- Hold one half of a cable connector on the outboard side of a robot's right shank, so that the wheel's lead can be unplugged with one hand.
- Datum: the knee axis on the shank's outboard face; measure along the shank, rearward, and out.
- Shank: one M4 thread at 106 along, 9 rearward. The flat face ends 16 rearward. A pocket in it, 8 deep with 2.7 corners, runs from 114 to 124 along and from 7 to 13 rearward.
- Connector half: 12 square and 24 long, bonded in. Its mouth faces the knee at 112 along; its middle is 20.5 rearward and 7.5 out.
- Latch: on the connector's outboard face. The mating plug's latch covers its first 7 mm, and a finger must reach it.
- Two leads, 5 and 3.5 mm, leave the far end.
- The thigh folds past in a squat: stay beyond 100 along.
- Pull: about 50 N when unplugging.
- 20 a year, indoors.

The connector's middle lies 4.5 mm behind the shank's edge, so the clip has to reach out over that edge from a single thread. A printed PA12 part does this in one piece and bonds well enough for a hand's pull.

A 3 mm foot lies on the shank and takes the M4 screw. Beside it stands a square sleeve, 15 mm outside, with a 12.4 mm opening and walls of 1.3 mm.

The sleeve is 14 mm long and grips the rear of the connector, from 122 to 136 mm along. The front 10 mm stay bare, so the latch can lift and a finger can reach it. The far end is open for both leads.

The glued area is about 4 x 12 x 14 = 670 mm². A 50 N pull puts less than 0.1 MPa on it. The connector slides in from the knee's side and the pull draws it back that way, so the bond alone holds it; a lip behind it would not help.

The pull and the printing settle two more features:

- The pull acts 11.5 mm beside the screw and turns the clip with 50 x 11.5 = 575 N mm. Once the PA12 has crept, the screw may press with only some 500 N, and friction on both faces of the foot then resists about 2 x 0.2 x 500 x 3 = 600 N mm, which leaves no margin. So the foot has a lug under it, 9.6 x 5.6 mm with 2.5 mm corners and 3 mm high, in the middle of the shank's pocket, with 0.2 mm of play a side. It sits 13 mm from the screw and bears 575 / 13 = 44 N, which is less than 1 MPa across its root.
- An opening of 12.1 mm would leave the connector 0.05 mm a side, but a print can be 0.2 mm out, so the connector might not enter. The opening is therefore 12.4 mm, which leaves 0.2 mm a side, and the bond is an epoxy that fills the gap.

CAD program (CadQuery, mm):

```python
"""Right cable clip: the left one, mirrored. The origin is the brief's datum; x runs along the shank, y rearward, and out is -z."""

import cadquery as cq

CLEARANCE = {2: 2.4, 2.5: 2.9, 3: 3.4, 4: 4.5, 5: 5.5, 6: 6.6, 8: 9}
SHANK_HALF = 15
CLIP_AT = (106, 9, 0)
INLINE_AT = (112, 20.5, SHANK_HALF + 7.5)
INLINE_SOCKET = (12, 24)
CLIP_WALL = 1.5  # with the bond's gap
BOND_GAP = 0.2  # a side, for a gap-filling epoxy
CLIP_L = 14
LUG = (114.2, 123.8, 7.2, 12.8)  # x and y, from and to; it has 0.2 of play a side in the shank's pocket
LUG_H = 3


def block(x0, x1, y0, y1, z0, z1):
    """A box, from and to along each axis."""
    return cq.Workplane("XY", origin=(x0, y0, z0)).box(x1 - x0, y1 - y0, z1 - z0, centered=False)


def make_left_cable_clip():
    """The socket of the wheel's leads is bonded in it, with its latch left free. z = 0 is the shank's outboard side."""
    (x, y, z), (side, length) = INLINE_AT, INLINE_SOCKET
    half, start = side / 2 + CLIP_WALL, x + length - CLIP_L
    end, axis_z = start + CLIP_L, z - SHANK_HALF
    front, back = CLIP_AT[1] - 5, y - side / 2 - 0.3
    bore = side / 2 + BOND_GAP

    plate = block(CLIP_AT[0] - 5, start + 4, front, back, 0, 3).edges("|Z").fillet(3)
    sleeve = block(start, end, y - half, y + half, 0, axis_z + half).edges("|X").fillet(2)
    web = block(start, end, front, back, 0, 3)
    lug = block(*LUG, -LUG_H, 0).edges("|Z").fillet(2.5)  # keeps the clip from turning about its screw
    socket = block(start, end, y - bore, y + bore, axis_z - bore, axis_z + bore).edges("|X").fillet(1)
    screw = cq.Workplane("XY", origin=CLIP_AT).circle(CLEARANCE[4] / 2).extrude(3)

    return plate.union(sleeve).union(web).union(lug).cut(socket).cut(screw)


result = make_left_cable_clip().mirror("XY")
```
